This cover (800 a year) closes the left end of a slotted 40 mm air tube at 0.8 MPa, about 1 kN. Air for this chamber comes from the tube's lower line, the outer end or the rear; the upper line only passes to the outer end. Ports are Rp 1/4, for R 1/4 taper plugs and fittings. From the tube's end (x outward) and bore axis (y rearward, z up), the tube has M5 threads at y −16, z ±22 and y 24, z ±21.5, a loose hole at y −24.5, z −19 for a 4 mm pin pressed into the cover, and 5 mm lines at y 23.5, z ±12. The support has a face at y −31.5 and a shelf at z 14 with M8 threads at x 9 and 31.5, y −39.5; a wall rises from the shelf at y −48.2. The cover holds a cushion ring (10 mm shank, on axis), its M5 × 0.5 needle from above at x 9, and the ends of a belt and a 19 mm band, 20 to 28.2 mm before the axis, reaching x 10, with a 20 mm wide plastic clamp between them. Switches, 4 mm round, slide in along the top at y −26.2.

Holes enter from every side, so this is a milled block of 6061-T6, 40 mm long, made in four set-ups with its air ways drilled in a jig, then hard anodised with the press-fit holes and the needle's hole masked, since the film would narrow them.

A spigot of 39.9 mm, 8 mm long, centres it in the bore and carries an O-ring. Small O-rings seal the two wall lines. From each line a hole slanted by 20° runs straight into its end port, which saves a cross drilling and its plug. One riser links the lower line to the chamber, and a pressed 6 mm ball shuts its mouth. The rear port opens directly into the 7 mm way on the axis.

When the cushion ring closes that way, air escapes through a 2.5 mm bypass past the needle.

A pocket 10.5 mm deep takes belt and band, with two M3 set screws to clamp them. The lug on the shelf is 13.5 mm thick and sinks the M8 heads. A groove along the top lets the switches in.

The model, in build123d:

```python
"""Head cover left.

x runs outward from the tube's end, as in the brief, until the last step mirrors the cover: in the result outward is -X.
WIDTH, END_TOP, END_BOTTOM, PLATE_REAR, SHELF_Z and HOLD_Y count from the product's front and mounting faces.
"""

from math import radians, tan
from typing import NamedTuple
from build123d import *

BORE = 40
WIDTH = 161
END_L, END_TOP, END_BOTTOM = 40, 56.5, 1.5  # the cover's length, top and underside
LEAD_IN = 0.3  # chamfer at the mouths of holes
PIN_PRESS = 0.02  # a hole that holds an m6 pin is reamed this much under size
GROOVE_D = 4.2
PLATE_REAR = 99.5
SHELF_Z = 43
HOLD_XS, HOLD_Y = (9, 31.5), 91.5  # the bolts that hold the drive unit
TUBE_U = 30
TUBE_W = (END_TOP - END_BOTTOM) / 2
AXIS_Y, AXIS_Z = WIDTH - TUBE_U, END_BOTTOM + TUBE_W
GROOVE_U = 26.2
TIE_FRONT, TIE_REAR = (-16, 22), (24, 21.5)  # (Y, +-Z) of the head cover screws
PASSAGE_Y, PASSAGE_W, PASSAGE_D = 23.5, 12, 5  # air passages in the wall
CLOCK_PIN = (-24.5, -19)
CLOCK_PIN_D = 4
CLOCK_PIN_SINK = 7
HEAD_U, LUG_U, LUG_W = AXIS_Y - PLATE_REAR, AXIS_Y - 83, SHELF_Z - AXIS_Z
HOLD_BORE, TIE_BORE, LEAD_GROOVE_DEPTH = (14, 8.3), (9.5, 6), 4.6
SPIGOT_D, SPIGOT_L, SPIGOT_CHAMFER = BORE - 0.1, 8, 0.8
GASKET_X, GASKET_GROOVE_D, GASKET_GROOVE_W = -4, 36.7, 2.8  # for a 36.5 x 2 O-ring
POCKET_L, POCKET_U, POCKET_W, POCKET_R = 10.5, 28.4, 12.2, 2.1  # takes the ends of belt and band
SET_SCREW_X, SET_SCREW_W = 5, 5
PORT_THREAD, PORT_DRILL, PORT_Y = (13.157, 1.337, 10), 11.5, 10
SIDE_PORT_X, GALLERY_D = 15, 7
LINK_ANGLE, LINK_L = 20, 28.5  # a slanted hole leads from each passage of the tube straight into its end port
BALL_D, BALL_PRESS, BALL_SEAT = 6, 0.03, 5  # the ball that shuts the riser is pressed home on the riser's edge, its top 6.4 short of the nearest air way
O_RING_SEAT = (10.2, 1.15)  # for a 7 x 1.5 O-ring
CUSHION_SHANK = 10
CUSHION_SHANK_L = 8
NEEDLE_X, NEEDLE_MOUTH = 9, (7.3, 3)
NEEDLE_BORE, NEEDLE_THREAD = (6.7, 11.5), (5, 0.5, 17.7)
NEEDLE_CHAMBER, BYPASS_D, BYPASS_W, NEEDLE_SEAT_D = 20.5, 2.5, 8.5, 3
KEEPER_D, KEEPER_L, KEEPER_Y, KEEPER_SINK = 2, 14, 3.1, 1.9  # a pin over the needle's rim, so that it can't be screwed out and blown away
RIGHT, LEFT, BACK, FRONT, UP, DOWN = (1, 0, 0), (-1, 0, 0), (0, 1, 0), (0, -1, 0), (0, 0, 1), (0, 0, -1)
PITCH = {2.5: 0.45, 3: 0.5, 4: 0.7, 5: 0.8, 6: 1, 8: 1.25}  # ISO coarse
CLEARANCE = {3: 3.4, 4: 4.5, 5: 5.5, 6: 6.6, 8: 9}
CAP_BORE = {4: (8, 4.2), 5: (9.5, 5.3), 6: (11, 6.5)}  # counterbores for ISO 4762 heads


class Holes(NamedTuple):
    """Like holes: where their mouths lie, the way they run, and their steps, each measured from the mouth."""
    places: list
    along: tuple
    d: float
    depth: float
    end: str = "point"  # or "flat", or "through"
    bore: tuple = ()  # counterbore: d, depth
    thread: tuple = ()  # d, pitch, depth
    ream: tuple = ()  # d, depth
    lead: float = LEAD_IN


def tapped_through(places, along, d, depth, pitch=None):
    pitch = pitch or PITCH[d]
    return Holes(places, along, round(d - pitch + 0.01, 1), depth, "through", thread=(d, pitch, depth))


def reamed(places, along, d, depth, through=False, under=0):
    return Holes(places, along, d - 0.2, depth + (0 if through else 1), "through" if through else "point", ream=(d - under, depth))


def cleared(places, along, d, depth, bore=None):
    return Holes(places, along, CLEARANCE[d], depth, "through", CAP_BORE[d] if bore is None else bore)


def port(places, along, depth):
    return Holes(places, along, PORT_DRILL, depth, thread=PORT_THREAD)


def drill(*groups):
    """Cuts groups of holes out of the part being built."""
    for h in groups:
        steps = [(s[0] / 2, s[-1]) for s in (h.bore, h.thread, h.ream, (h.d, h.depth)) if s]
        r, z = steps[0][0], h.lead
        outline = [(0, 0), (r + h.lead, 0)]
        for r, to in steps:
            if to > z:
                outline += [(r, z), (r, to)]
                z = to
        outline.append((0, z + (r * tan(radians(31)) if h.end == "point" else 0)))
        with BuildSketch(Plane.XZ, mode=Mode.PRIVATE) as half:
            Polygon(*dict.fromkeys(outline), align=None)
        tool = revolve(half.sketch, Axis.Z, mode=Mode.PRIVATE)
        with Locations(*[Plane(p, z_dir=h.along).location for p in h.places]):
            add(tool, mode=Mode.SUBTRACT)


def head_holes(feed):
    """A head cover's holes. The upper line (feed = 1) serves the right chamber and the lower one (-1) the left, from either end."""
    lines = (PASSAGE_W, -PASSAGE_W)
    return {
        "cushion ring seat": reamed([(-SPIGOT_L, 0, 0)], RIGHT, CUSHION_SHANK, CUSHION_SHANK_L + 0.5),
        "gallery": Holes([(-SPIGOT_L, 0, 0)], RIGHT, GALLERY_D, SPIGOT_L + SIDE_PORT_X + GALLERY_D / 2, lead=0),
        "bypass": Holes([(-SPIGOT_L, 0, BYPASS_W)], RIGHT, BYPASS_D, SPIGOT_L + NEEDLE_X - 1, lead=0),
        "clock pin": reamed([(0, *CLOCK_PIN)], RIGHT, CLOCK_PIN_D, CLOCK_PIN_SINK, under=PIN_PRESS),
        "O-ring seats": Holes([(0, PASSAGE_Y, w) for w in lines], RIGHT, *O_RING_SEAT, "flat", lead=0),
        "links": Holes([(0, PASSAGE_Y, w) for w in lines], tuple(Vector(RIGHT).rotate(Axis.Z, -LINK_ANGLE)), PASSAGE_D, LINK_L, lead=0),
        "rear screws": cleared([(END_L, TIE_REAR[0], s * TIE_REAR[1]) for s in (-1, 1)], LEFT, 5, END_L, TIE_BORE),
        "front screws": cleared([(END_L - TIE_BORE[1], TIE_FRONT[0], s * TIE_FRONT[1]) for s in (-1, 1)], LEFT, 5, END_L - TIE_BORE[1], ())._replace(lead=0),
        "end ports": port([(END_L, PORT_Y, w) for w in lines], LEFT, 16),
        "feed": Holes([(END_L, PORT_Y, feed * PASSAGE_W)], LEFT, PASSAGE_D, END_L - SIDE_PORT_X + PASSAGE_D / 2, lead=0),
        "side port": port([(SIDE_PORT_X, TUBE_U, 0)], FRONT, 13),
        "side gallery": Holes([(SIDE_PORT_X, TUBE_U, 0)], FRONT, GALLERY_D, TUBE_U - 2, lead=0),
        "ball seat": reamed([(SIDE_PORT_X, PORT_Y, -TUBE_W)], UP, BALL_D, BALL_SEAT - 0.5, under=BALL_PRESS)._replace(depth=BALL_SEAT),
        "riser": Holes([(SIDE_PORT_X, PORT_Y, -TUBE_W)], UP, PASSAGE_D, TUBE_W + max(0, feed * PASSAGE_W), lead=0),
        "needle": Holes([(NEEDLE_X, 0, TUBE_W)], DOWN, NEEDLE_THREAD[0] - NEEDLE_THREAD[1], NEEDLE_CHAMBER, bore=NEEDLE_BORE, thread=NEEDLE_THREAD, lead=0),
        "needle mouth": Holes([(NEEDLE_X, 0, TUBE_W)], DOWN, *NEEDLE_MOUTH, lead=0.1),
        "needle keeper": Holes([(0, KEEPER_Y, TUBE_W - KEEPER_SINK)], RIGHT, KEEPER_D, KEEPER_L + 0.5, lead=0),
        "needle seat": Holes([(NEEDLE_X, 0, TUBE_W)], DOWN, NEEDLE_SEAT_D, TUBE_W - 2, lead=0),
        "holding bolts": cleared([(x, HOLD_Y - AXIS_Y, TUBE_W) for x in HOLD_XS], DOWN, 8, TUBE_W - LUG_W, HOLD_BORE),
        "set screws": tapped_through([(SET_SCREW_X, -HEAD_U, s * SET_SCREW_W) for s in (-1, 1)], BACK, 3, HEAD_U - POCKET_U)._replace(lead=0.1),
    }


def rounded_outline(corners, plane):
    """A sketch of corners (a, b) or (a, b, radius)."""
    with BuildSketch(plane) as outline:
        Polygon(*[c[:2] for c in corners], align=None)
        for a, b, r in (c for c in corners if len(c) == 3):
            fillet(outline.vertices().sort_by_distance((a, b, 0))[0], r)
    return outline.sketch


HEAD_SECTION = [(-HEAD_U, -TUBE_W), (TUBE_U, -TUBE_W), (TUBE_U, TUBE_W), (-LUG_U, TUBE_W), (-LUG_U, LUG_W), (-HEAD_U, LUG_W)]


def turned(outline, axis=Axis.Z):
    """Adds a solid of revolution to the part being built, from (radius, place along the axis) corners."""
    corners = [(0, outline[0][1]), *outline, (0, outline[-1][1])]
    with BuildSketch(Plane.XZ, mode=Mode.PRIVATE) as half:
        Polygon(*[c[::-1] if axis == Axis.X else c for c in corners], align=None)
    revolve(half.sketch, axis)


def groove(inner, outer, start, width, plane=Plane.XY):
    """Cuts a ring between two diameters out of the part being built."""
    with BuildSketch(plane.offset(start), mode=Mode.PRIVATE) as ring:
        Circle(outer / 2)
        Circle(inner / 2, mode=Mode.SUBTRACT)
    extrude(ring.sketch, width, mode=Mode.SUBTRACT)


def belt_pocket():
    """The pocket's floor carries the spigot's curve on under the belt."""
    with BuildSketch() as pocket:
        with Locations((-POCKET_U, 0)):
            Rectangle(POCKET_U, 2 * POCKET_W, align=(Align.MIN, Align.CENTER))
        Circle(SPIGOT_D / 2, mode=Mode.SUBTRACT)
        fillet(pocket.vertices(), POCKET_R)
    return pocket.sketch


def head_cover(feed):
    with BuildPart() as cover:
        extrude(rounded_outline(HEAD_SECTION, Plane.YZ), END_L, dir=RIGHT)
        turned([(SPIGOT_D / 2 - SPIGOT_CHAMFER, -SPIGOT_L), (SPIGOT_D / 2, SPIGOT_CHAMFER - SPIGOT_L), (SPIGOT_D / 2, 0)], Axis.X)
        groove(GASKET_GROOVE_D, BORE, GASKET_X - GASKET_GROOVE_W / 2, GASKET_GROOVE_W, Plane.YZ)
        extrude(Plane.YZ * belt_pocket(), POCKET_L, dir=RIGHT, mode=Mode.SUBTRACT)
        with Locations((END_L / 2, -GROOVE_U, TUBE_W)):  # the switches slide in through this groove
            Box(END_L, GROOVE_D, 2 * LEAD_GROOVE_DEPTH, mode=Mode.SUBTRACT)
        with BuildSketch(Plane.YZ.offset(END_L)):  # open seats for the front screws
            with Locations(*[(TIE_FRONT[0], s * TUBE_W) for s in (-1, 1)]):
                SlotCenterToCenter(2 * (TUBE_W - TIE_FRONT[1]), TIE_BORE[0], rotation=90)
        extrude(amount=-TIE_BORE[1], mode=Mode.SUBTRACT)
        drill(*head_holes(feed).values())
    return cover.part


with BuildPart() as cover:
    add(head_cover(feed=-1))
    mirror(about=Plane.YZ, mode=Mode.REPLACE)

result = cover.part
```
